- Carries a microwave signal of 4.9 to 6.4 GHz from a radio to the front of a dish, and holds the head there.
- Datum: the radio's end, z = 0.
- Radio: 44 mm round bore. Its 49.2 mm socket takes the first 9 mm and must find the tube easily.
- Hub: 49 mm bore from z = 9.5 to 25.5; the tube slides through and is sealed there.
- Flange: 49 mm bore from z = 25.5 to 47.5. It must grip the tube for good and stop it at 47.5.
- Head: a plastic stem, 43.6 mm across and 12 mm long, bonded into the mouth at z = 171.5, with a 43 x 1.5 mm O-ring round it. Its shoulder is 50 mm across.
- Wind on the head: 50 N sideways, 50 mm beyond the mouth.
- Yearly number: 20,000.

Drawn 6063-T6 tube of 50 x 3 mm already has the 44 mm bore, so the long inside needs no machining. It is sawn to 171.5 mm and only its ends are turned.

From the radio's end the outside is 48.9 mm, a sliding fit in the hub. A 20 mm length is then knurled to 49.09 mm, which presses into the flange's 49 mm bore. The untouched 50 mm outside forms the shoulder at 47.5 mm, so the flange sets the mouth's position.

A taper of 1.2 x 2.5 mm leads the tube into the radio.

At the mouth, a recess 46 mm wide and 2.2 mm deep leaves 1.2 mm for the 1.5 mm O-ring, a 20% squeeze. On the stem the ring is 46.6 mm across, so a lead-in opens the recess to 46.8 mm and does not shave it.

The wind bends the tube with 50 N x 174 mm = 8.7 N m at the shoulder, about 2 MPa.

The model, in FreeCAD:

```python
"""Feed tube. z = 0 is the radio's end."""

import FreeCAD as App
import Part
from FreeCAD import Vector

FOCUS = 205
SEAT_Z = -10
HUB_BACK = 16
BORE_D = 49
TUBE_D, GUIDE_D, SPIGOT_D, PRESS_D, SPIGOT_OUT, PRESS_L = 50, 44, BORE_D - 0.1, BORE_D + 0.09, 9.5, 20  # the press seat is knurled
LEAD_IN = (1.2, 2.5)  # across and along; it finds the radio's socket first
SOCKET_H = 22
FEED_GAP, IMAGE = 46, 23  # the head's reflector is seated FEED_GAP beyond the mouth, and the wave seems to come from IMAGE beyond that seat
MOUTH_SEAL_D = 46
MOUTH_SEAL_DEPTH = 2.2
MOUTH_LEAD_IN = (0.4, 0.8)  # across and along; it leads the seal on the stem into its recess
MOUTH_Z = FOCUS - IMAGE - FEED_GAP
TUBE_Z = SEAT_Z - HUB_BACK - SPIGOT_OUT
TUBE_L = MOUTH_Z - TUBE_Z
SHOULDER_AT = SEAT_Z + SOCKET_H - TUBE_Z

seat = SHOULDER_AT - PRESS_L
profile = [
    Vector(GUIDE_D / 2, 0, 0),
    Vector(SPIGOT_D / 2 - LEAD_IN[0], 0, 0),
    Vector(SPIGOT_D / 2, 0, LEAD_IN[1]),
    Vector(SPIGOT_D / 2, 0, seat - 1),
    Vector(PRESS_D / 2, 0, seat),
    Vector(PRESS_D / 2, 0, SHOULDER_AT),
    Vector(TUBE_D / 2, 0, SHOULDER_AT),
    Vector(TUBE_D / 2, 0, TUBE_L),
    Vector(MOUTH_SEAL_D / 2 + MOUTH_LEAD_IN[0], 0, TUBE_L),
    Vector(MOUTH_SEAL_D / 2, 0, TUBE_L - MOUTH_LEAD_IN[1]),
    Vector(MOUTH_SEAL_D / 2, 0, TUBE_L - MOUTH_SEAL_DEPTH),
    Vector(GUIDE_D / 2, 0, TUBE_L - MOUTH_SEAL_DEPTH),
]
face = Part.Face(Part.makePolygon(profile + profile[:1]))
tube = face.revolve(Vector(0, 0, 0), Vector(0, 0, 1), 360)

result = tube
Part.show(result)
```
